A relief valve is screwed to a flat machined pad on an oil pump, and this part seals the joint. The valve's base measures 53.8 × 38.8 mm. From its centre, two 11 mm oil holes lie at ±10 mm along the length; one carries up to 16.5 bar and the other inlet pressure. Four M6 screws pass at ±21.5 mm along and ±14 mm across, and a 4 mm locating pin at 14 mm across on the centre line. The oil is mineral, at up to 80 °C. Each pump takes one, so 1,500 are used a year, plus spares.

The joint has to hold oil in and also keep 16.5 bar from crossing to the inlet hole. Between the two 11 mm holes there are 9 mm of clamped sheet.

I choose vulcanised fibre 0.5 mm thick, which is firm enough to keep the valve steady under its screws. The outline is 55.8 × 40.8 mm, about 1 mm beyond the valve's base all round. This leaves 3.1 mm outside the 6.6 mm screw holes, where a sheet cut flush with the base would have only about 2 mm and could tear in the die. The pin gets a 5 mm hole.

All holes and the outline come from one stroke of a steel-rule die, a cheap tool that suits this number.

CAD program (CadQuery, mm):

```python
"""Gasket."""

import cadquery as cq

M6_CLEAR = 6.6
OIL_D = 11
OIL_X = 10
GASKET_T = 0.5
VALVE_L = 55
VALVE_W = 40
POST_W = 12
POST_R = 4
GASKET_L, GASKET_W = VALVE_L + 0.8, VALVE_W + 0.8
PIN_CLEAR = 5
PIN_AT = (0, 14)


def corner_points(a, b):
    return [(i * a / 2, j * b / 2) for i, j in ((-1, -1), (1, -1), (1, 1), (-1, 1))]


VALVE_HOLES = corner_points(VALVE_L - POST_W, VALVE_W - POST_W)
OIL_HOLES = [(-OIL_X, 0), (OIL_X, 0)]

result = (
    cq.Workplane("XY")
    .rect(GASKET_L, GASKET_W)
    .extrude(GASKET_T)
    .edges("|Z")
    .fillet(POST_R)
    .faces(">Z")
    .workplane(origin=(0, 0, GASKET_T))
    .pushPoints(VALVE_HOLES)
    .hole(M6_CLEAR)
    .pushPoints(OIL_HOLES)
    .hole(OIL_D)
    .pushPoints([PIN_AT])
    .hole(PIN_CLEAR)
)
```
